We need the hollow spindle of a tube cutter's front chuck, 200 a year. Tubes up to 220 mm across pass through it, entering from the rear up to 10 mm low. The faceplate in front lets 230 mm through.

Positions run forward from the front face of the main bearing's inner ring:

- Bearing: bore 250 mm, behind the datum, with eight M10 clearance holes on a 276 mm circle.
- Three PTFE seals run on a 300 mm diameter at 11, 32 and 53 mm. They are already in place when the spindle enters from the front. Between them, air at 6 bar arrives at 21.5 and 42.5 mm.
- Back plate: bore 256 mm, rear face at 68 mm. It takes the two air lines 140 mm from the axis, 10 degrees apart and midway between two of the six M8 screws that hold it, on a 279 mm circle.
- Two ring gears, 16 mm thick with a 250 mm bore, swing on the spindle between 164.8 and 196.9 mm.
- Faceplate: rear face at 197 mm, with a centring bore of 250 mm, 8.5 mm deep.

Speed is 80 rpm. Reckon with 1,500 N of tube weight at 295 mm, besides the chuck's own.

One piece centres the bearing, back plate, ring gears and faceplate, so their errors don't add up.

- **Bore:** 230 mm, which leaves a 220 mm tube 5 mm all round. One lying 10 mm low reaches 120 mm from the axis, 5 mm past the bore's radius. A cone of 246 mm at the rear, 123 mm in radius, catches it and lifts it in.
- **Hub:** 300 mm for the seals. Its rear edge tapers over 6 mm at 15 degrees, because a square edge would cut the seals as it enters them.
- **Air:** a 4 mm hole from each channel meets a 5 mm way that runs forward to the back plate. Both holes leave the hub with a radius of 0.5 mm, polished after grinding, because sharp edges would cut the middle and front seals as they slide across.
- **Front:** a 256 mm barrel carries the back plate. Its shoulder leaves the ring gears 0.3 mm of end play on their 250 mm seat, which runs on 8 mm into the faceplate.
- **Rear:** a 12 mm spigot centres the bearing. The tube's 1,500 x 0.295 = 443 N m adds about 800 N to the most loaded of the eight M10 screws.

It is turned from thick tube, which saves boring out a solid bar. 42CrMo4 is nitrided and ground, since seals and gears rub on it.

CAD program (build123d, mm):

```python
"""Front spindle. z runs forward along its axis; the brief's datum, the front face of the bearing's inner ring, lies at z = -240."""

import math
from build123d import *


class Screws:
    """A set of like screws: their heads face `way` and bear on the work at `points`."""

    def __init__(self, kind, d, length, way, points):
        self.kind, self.d, self.length, self.way, self.points = kind, d, length, way, points


CAP = "Cap screw"
TAPPING = "Tapping screw"
UP = (0, 0, 1)
DOWN = (0, 0, -1)


def both(half, middle=0):
    return (middle - half, middle + half)


def row(count, pitch, middle=0):
    return [middle + pitch * (k - (count - 1) / 2) for k in range(count)]


def turned(x, y, angle):
    c, s = math.cos(math.radians(angle)), math.sin(math.radians(angle))
    return (x * c - y * s, x * s + y * c)


def circle(diameter, count, z=0, start=0):
    return [(*turned(diameter / 2, 0, start + 360 * k / count), z) for k in range(count)]


def facing(way, *points):
    """Places at the points, each with its z along the way."""
    return [Plane(point, z_dir=way).location for point in points]


ALONG_X = Plane.YZ.location  # a piece's z along x, its y up
G_EIGHTH, G_QUARTER, G_HALF = 9.73, 13.16, 20.96  # ISO 228
ST = 4.8
ST_PILOT = 4
GLAND_D = 20  # cable gland M20 x 1.5
PITCH = {4: 0.7, ST: 1.6, 5: 0.8, 6: 1, 8: 1.25, 10: 1.5, 12: 1.75, 16: 2, GLAND_D: 1.5, 30: 3.5, G_EIGHTH: 0.907, G_QUARTER: 1.337, G_HALF: 1.814}
RUNNING = 0.05
FACE_BACK = -43
CHUCK_BORE = 230
MOUTH_D, MOUTH_ANGLE = 246, 20  # a cone leads the tube into the bore
MOUTH_L = (MOUTH_D - CHUCK_BORE) / 2 / math.tan(math.radians(MOUTH_ANGLE))
FRONT_WALL_Z = (-240, -205)
BACK_PLATE_Z = (-172, -157)
HUB_D, BARREL_D, RING_SEAT_D = 300, 256, 250
SEAL_LEAD_L, SEAL_LEAD_ANGLE = 6, 15  # ISO 3601-2: the cone on which the hub enters the seals
SEAL_LEAD_D = HUB_D - 2 * SEAL_LEAD_L * math.tan(math.radians(SEAL_LEAD_ANGLE))
AIR_GROOVES = row(2, 21, -208)
AIR_RIM_R = 0.5  # where the air holes leave the hub; polished after grinding
LOCK_TURN = 35
FEED_R = 140
FEED_D = 5
FEED_TURNS = both(5, LOCK_TURN)
FEEDS = [turned(FEED_R, 0, turn) for turn in FEED_TURNS]
SPINDLE_Z = (FRONT_WALL_Z[0] - 12, FACE_BACK + 8)
RING_Z = (-59.1, -75.2)
SPINDLE_SCREWS = Screws(CAP, 10, 45, DOWN, circle(276, 8, FRONT_WALL_Z[0] - 29, LOCK_TURN + 22.5))
BACK_PLATE_SCREWS = Screws(CAP, 8, 20, UP, circle(279, 6, BACK_PLATE_Z[1] - 8.5, LOCK_TURN + 30))
CUT = Mode.SUBTRACT
LOW = (Align.CENTER, Align.CENTER, Align.MIN)


def disc(diameter, z0, z1, at=((0, 0),), mode=Mode.ADD):
    """A cylinder from z0 to z1 at each place."""
    with Locations(*at), Locations((0, 0, min(z0, z1))):
        Cylinder(diameter / 2, abs(z1 - z0), align=LOW, mode=mode)


def bore(diameter, z0, z1, at=((0, 0),)):
    disc(diameter, z0, z1, at, CUT)


def seats(screws, place=Location()):
    return [place * seat for seat in facing(screws.way, *screws.points)]


def tap(screws, place=Location(), past=None):
    """Tapped or pilot holes, to three pitches past the screws' tips if not given."""
    bore(ST_PILOT if screws.kind == TAPPING else screws.d, -screws.length - (past or 3 * PITCH[screws.d]), 0, seats(screws, place))


with BuildPart() as spindle:
    disc(HUB_D, FRONT_WALL_Z[0] + SEAL_LEAD_L, BACK_PLATE_Z[0])
    with Locations((0, 0, FRONT_WALL_Z[0])):
        Cone(SEAL_LEAD_D / 2, HUB_D / 2, SEAL_LEAD_L, align=LOW)  # leads into the seals
    disc(RING_SEAT_D - RUNNING, *SPINDLE_Z)  # its ends centre bearing and faceplate
    ends = spindle.edges().filter_by(GeomType.CIRCLE).sort_by(Axis.Z)
    chamfer([ends[0], ends[-1]], 1)
    disc(BARREL_D - RUNNING, BACK_PLATE_Z[0], RING_Z[1] - 0.1)
    bore(CHUCK_BORE, *SPINDLE_Z)
    with Locations((0, 0, SPINDLE_Z[0])):
        Cone(MOUTH_D / 2, CHUCK_BORE / 2, MOUTH_L, align=LOW, mode=CUT)
    tap(SPINDLE_SCREWS)
    tap(BACK_PLATE_SCREWS)
    for turn, z, feed in zip(FEED_TURNS, AIR_GROOVES, FEEDS):  # air from each channel to the back plate
        bore(4, FEED_R, HUB_D / 2 + 1, [Rot(0, 0, turn) * Pos(0, 0, z) * ALONG_X])
        bore(FEED_D, z - 3, BACK_PLATE_Z[0], [feed])
    curves = spindle.edges().filter_by(GeomType.LINE, reverse=True)
    rims = [curves.sort_by_distance((*turned(HUB_D / 2, 0, turn), z))[0] for turn, z in zip(FEED_TURNS, AIR_GROOVES)]
    fillet(rims, AIR_RIM_R)  # the middle and front seals slide across these edges

result = spindle.part
```
